Above the robot's rear sliding door a fixed strip is needed, up to the lid at z 952. Heights are from the floor, y is rearwards from the axle, x from the centreline.

The door's top edge is at z 888 along the sides and climbs to 904 between y 198 and 222. The door slides down to open. Side panels end at y 176.7. The cabinet's corners have a 77 mm radius about x ±176, y 177, growing to 80.5 from z 930 to 952.

The strip fastens to a flange with its rear face at y 240, through holes for M4 at x ±174, z 934. On the flange's inner side sit a 30 mm fan at x 140 and a speaker at x -140, both at z 929, each behind an open 25 mm hole in the flange. The fan's bore is 28 with a 14 hub. Two gutters of the lid, at x ±25, run out over the strip, their undersides near z 942 at the back.

Fingers must not reach the fan. 2,000 a year, from a mould that opens in one line.

I mould it in ABS with a 3 mm wall and draw it straight backwards, which also forms the vents without side cores. The lower edge copies the door's: it steps up by 16 round each corner and keeps a gap of 2 to 2.2. From y 177.3 to 198 a level edge would lie along the draw, 21 mm without draft, so it rises by 0.2 towards the back there, about half a degree.

Each side has seven upright slots, 3 by 27. Together they open 567 mm², more than the 462 mm² between the fan's bore and hub, so the grille does not choke it, and 3 mm keeps fingers out. The speaker gets the same pattern.

The slots alone don't guard the fan. With the door down, the gap between strip and flange lies open from below, 13 mm wide, and a child's finger fits up it to the fan's hole. So I ask the flange's designer for a 30 mm wire finger guard on the flange's rear face, held by the fan's own screws; the gap has room for it. Until the fan has that guard, fingers can still reach it, so the guard must be settled before this strip is made.

Two drafted bosses reach in to y 240 and hold M4 inserts, so no screw shows outside. The top edge is notched at x ±25 to let the lid's gutters through with 0.3 to spare.

The model, in build123d:

```python
"""Door header."""

from functools import cache
from math import asin, cos, radians, sin, sqrt, tan
from build123d import *

SIDES = (-1, 1)
WALL, SEAM, DRAFT = 3, 0.3, 1
CORNER_X, CORNER_Y = 176, 177
FACE_CROWN = 2920
BODY_R = 77
FLARE_R = 80.5
LEDGE_Z = 266
FLARE_Z = 930
RIM_Z = 952
BODY_Z = LEDGE_Z + 0.5
WELL_Y = 225
WELL_Z = 947
SCUPPER_X = 25
SCUPPER_W = 12
SCUPPER_FALL = 3
UPPER_DOOR = (BODY_R, 580, 888)
DOOR_STEP = (198, 222, 16)
HEADER_Z = UPPER_DOOR[2] + 2
FIX_Z = 934
REAR_FIX_X, REAR_FIX_Y, VENT_X, VENT_Z = 174, 240, 140, 929


def facing(x, y, z, way, across=None):
    """The plane through a point whose z points the given way."""
    return Plane((x, y, z), x_dir=across or ((0, 1, 0) if way[0] else (1, 0, 0)), z_dir=way)


FORE = (0, -1, 0)


def discs(plane, points, d, depth, mode=Mode.ADD):
    """Round pads that rise from a plane, or go behind it if depth is negative."""
    with BuildSketch(plane) as s:
        with Locations(*points):
            Circle(d / 2)
    extrude(s.sketch, amount=depth, mode=mode)


def holes(plane, points, d, depth):
    """Holes that go in behind a plane."""
    discs(plane, points, d, -depth, Mode.SUBTRACT)


def cone(plane, d0, d1, length, mode=Mode.ADD):
    """A drafted boss or core: d0 across on the plane, d1 at the given length behind it."""
    with Locations(plane):
        Cone(d1 / 2, d0 / 2, length, align=(Align.CENTER, Align.CENTER, Align.MAX), mode=mode)


def boss(plane, d, length):
    cone(plane, d, d + 2 * length * tan(radians(DRAFT)), length)


def block(xs, ys, zs, mode=Mode.ADD):
    with Locations((sum(xs) / 2, sum(ys) / 2, sum(zs) / 2)):
        Box(*(abs(b - a) for a, b in (xs, ys, zs)), mode=mode)


def rounded(plane, w, h, r=0, at=(0, 0)):
    """A rectangle with round corners, or an oblong."""
    with BuildSketch(plane) as s:
        with Locations(at):
            if not r:
                Rectangle(w, h)
            elif 2 * r < min(w, h):
                RectangleRounded(w, h, r)
            else:
                SlotOverall(max(w, h), min(w, h), rotation=0 if w > h else 90)
    return s.sketch


def outline(plane, points, r=0):
    turning = sum(a[0] * b[1] - a[1] * b[0] for a, b in zip(points, [*points[1:], points[0]]))
    with BuildSketch(plane) as s:
        Polygon(*(points if turning > 0 else points[::-1]), align=None)
        if r:
            fillet(s.vertices(), r)
    return s.sketch


def drafted(plane, w, h, r, rise, at=(0, 0), draft=DRAFT, mode=Mode.ADD):
    """A pad or pocket that narrows as it leaves its plane."""
    less = abs(rise) * tan(radians(draft))
    loft([rounded(plane, w, h, r, at), rounded(plane.offset(rise), w - 2 * less, h - 2 * less, r if 2 * r >= min(w, h) or not r else r - less, at)], ruled=True, mode=mode)


def skin_y(x, r):
    """How far the outline with corner radius r lies from the axle at x."""
    if abs(x) > CORNER_X * (1 + r / FACE_CROWN):
        return CORNER_Y + sqrt(r**2 - (abs(x) - CORNER_X) ** 2)
    return CORNER_Y - sqrt(FACE_CROWN**2 - CORNER_X**2) + sqrt((FACE_CROWN + r) ** 2 - x**2)


def plan(z, r, side=None):
    """The outline at height z: crowned faces, round corners, and straight or crowned sides."""
    a, b = asin(CORNER_X / FACE_CROWN), asin((CORNER_Y + side[1]) / side[0]) if side else 0
    arc = [(CORNER_X + r * sin(t), CORNER_Y + r * cos(t)) for t in (a, radians(45), radians(90) - b)]
    with BuildSketch(Plane.XY.offset(z)) as s:
        with BuildLine():
            for k in SIDES:
                near, far = [(k * x, k * y) for x, y in arc], [(-k * x, k * y) for x, y in arc]
                ThreePointArc(*near[::-1])
                ThreePointArc(near[0], (0, k * skin_y(0, r)), far[0])
                ThreePointArc(*far)
                if side:
                    flank = [(CORNER_X - side[0] * cos(b) + sqrt((side[0] + r) ** 2 - (y + side[1]) ** 2), y) for y in (arc[2][1], CORNER_Y / 2, 0)]
                    ThreePointArc(*[(-k * x, k * y) for x, y in flank])
                    ThreePointArc(*[(-k * x, -k * y) for x, y in flank[::-1]])
                else:
                    Line(far[2], (far[2][0], -far[2][1]))
        make_face()
    return s.sketch


@cache
def hull(*rows):
    """A solid through outlines (z, corner radius, side)."""
    with BuildPart() as p:
        loft([plan(*row) for row in rows], ruled=True)
    return p.part


def body_hull(t):
    """The cabinet with its flared top, t under its skin."""
    rows = [(BODY_Z - 40 * t, BODY_R - t), (FLARE_Z, BODY_R - t), (RIM_Z, FLARE_R - t)]
    return hull(*rows, (RIM_Z + 60, FLARE_R - t)) if t else hull(*rows)


def insert_boss(top, height):
    """A boss on the inside of a wall, with the seat for an M4 insert, cored down to the wall."""
    boss(top, 8.6, height + WALL / 2)
    holes(top, [(0, 0)], 5, 6.5)
    cone(top.offset(-6.5), 5, 4.6, height - 6.5, Mode.SUBTRACT)


def over_step(z):
    """All that lies over a seam which starts at height z on the sides, rises by 0.2 for draft, and steps up round the rear corners."""
    near, far, rise = DOOR_STEP
    with BuildPart() as p:
        extrude(outline(Plane.YZ, [(100, z), (CORNER_Y, z), (near, z + 0.2), (far, z + rise), (300, z + rise), (300, 1000), (100, 1000)]), amount=300, both=True)
    return p.part


def scuppers(t):
    """Cuts room for the lid's two gutters, which fall to the back by 3 degrees; t is how far the cut goes below their channels."""
    over = Plane((0, WELL_Y, WELL_Z + 11)).rotated((-SCUPPER_FALL, 0, 0))
    for sx in SIDES:
        drafted(over, SCUPPER_W + 2.4 * t, 70 + 2.4 * t, 0, -11.5 - t, (sx * SCUPPER_X, 35), 10, Mode.SUBTRACT)


def header_draft():
    """What comes off the header's upper edge where it runs along the sides."""
    with BuildPart() as p:
        extrude(outline(Plane.YZ, [(CORNER_Y, RIM_Z - 0.5), (DOOR_STEP[1], RIM_Z), (DOOR_STEP[1], 1000), (CORNER_Y, 1000)]), amount=300, both=True)
    return p.part


tops = [facing(sx * REAR_FIX_X, REAR_FIX_Y, FIX_Z, FORE) for sx in SIDES]
with BuildPart() as p:
    add(body_hull(0) - body_hull(WALL))
    block((-300, 300), (CORNER_Y + SEAM, 300), (HEADER_Z, 1000), Mode.INTERSECT)
    add(over_step(HEADER_Z), mode=Mode.INTERSECT)
    add(header_draft(), mode=Mode.SUBTRACT)
    for top in tops:
        insert_boss(top, skin_y(REAR_FIX_X, BODY_R - WALL) + 1 - REAR_FIX_Y)
    for sx in SIDES:
        for k in range(-3, 4):
            extrude(rounded(Plane.XZ.offset(-270), 3, 27, 0, (sx * VENT_X + 6 * k, VENT_Z - 4)), amount=25, mode=Mode.SUBTRACT)
    scuppers(WALL + SEAM)

result = p.part
```
